This is the slowest ring of a small three-digit counter, read through a window in a pipette's handle; it must move exactly one digit each time a pinion makes a quarter turn. It turns on a spindle of 11.0 mm at the ring's lower face, narrowing 0.6° a side, inside a skirt of 19.4 mm bore, and the next ring rests on it 10 mm higher. The pinion has eight leaves 0.9 mm wide with tips at 3.45 mm radius, stands 10.5 mm from the spindle's axis and starts 8.2 mm above the lower face. Loads are only the friction of the counter, but the digits must stay legible and the ring free after autoclaving at 121 °C. Yearly need: 10,000.

A quarter turn of an eight-leaf pinion passes two leaves, and one digit is a tenth of a turn, so the ring needs 10 × 2 = 20 teeth. They are 1.2 mm wide with round tips at 8.1 mm radius, which lets them reach 8.1 + 3.45 − 10.5 = 1.05 mm into the pinion. They stand above the drum, from 8.2 to 10 mm, where the pinion begins.

The drum is 18.4 mm across and 5.2 mm high, which gives each printed digit 5.8 mm of circumference. Ten shallow grooves separate the digits.

A hub the full 10 mm high carries the next ring. Its bore follows the spindle's taper with 0.14 mm of play on the diameter, so the ring turns freely with little wobble.

PEI is stiff and keeps its size in steam. The ring is injection moulded, parted at the drum's lower edge, and then pad printed.

CAD program (FreeCAD, mm):

```python
"""Tens ring."""

import FreeCAD as App
import Part
from FreeCAD import Vector
from math import radians, tan

DRAFT = 0.6
COUNTER_Z, RING_PITCH, SPINDLE_D, SPINDLE_L = 40.5, 10, 11, 25.7
DRUM_D, TOOTH_R, ROOT_R, TOOTH_W, RING_PLAY = 18.4, 8.1, 6.7, 1.2, 0.14
DRUM_Z, DRUM_TOP = 3, 8.2
Z_AXIS = Vector(0, 0, 1)


def lean(length, taper=DRAFT):
    """What a drafted wall moves in over this length."""
    return abs(length) * tan(radians(taper))


def boss(d, z0, z1, taper=DRAFT):
    """A round boss or hole: d across at z0, narrowing toward z1."""
    base = Vector(0, 0, z0)
    length = z1 - z0
    if taper:
        return Part.makeCone(d / 2, d / 2 - lean(length, taper), length, base)
    return Part.makeCylinder(d / 2, length, base)


def leaves(reach, width, angles, z0, z1):
    """Round-tipped counter teeth."""
    h = width / 2
    inner, outer = reach - 3 + h, reach - h
    a, b = Vector(inner, -h, z0), Vector(outer, -h, z0)
    c, d = Vector(outer, h, z0), Vector(inner, h, z0)
    outline = Part.Wire([
        Part.LineSegment(a, b).toShape(),
        Part.Arc(b, Vector(reach, 0, z0), c).toShape(),
        Part.LineSegment(c, d).toShape(),
        Part.Arc(d, Vector(reach - 3, 0, z0), a).toShape(),
    ])
    tooth = Part.Face(outline).extrude(Vector(0, 0, z1 - z0))
    return [tooth.rotated(Vector(), Z_AXIS, angle) for angle in angles]


level = COUNTER_Z
top = DRUM_TOP

# The ring is turned so that its seam runs into a tooth
ring = boss(2 * ROOT_R, 0, RING_PITCH, taper=0).rotated(Vector(), Z_AXIS, 9)
drum = boss(DRUM_D, DRUM_Z, top)
teeth = leaves(TOOTH_R, TOOTH_W, range(9, 360, 18), top, RING_PITCH)
part = ring.multiFuse([drum] + teeth).removeSplitter()

groove = Part.makeCone(0.25, 0.35, top - DRUM_Z, Vector(DRUM_D / 2, 0, DRUM_Z))
for i in range(10):
    part = part.cut(groove.rotated(Vector(), Z_AXIS, i * 36))

bore = boss(SPINDLE_D + RING_PLAY - 2 * lean(level - COUNTER_Z), 0, min(RING_PITCH, COUNTER_Z + SPINDLE_L - level))
result = part.cut(bore)
Part.show(result)
```
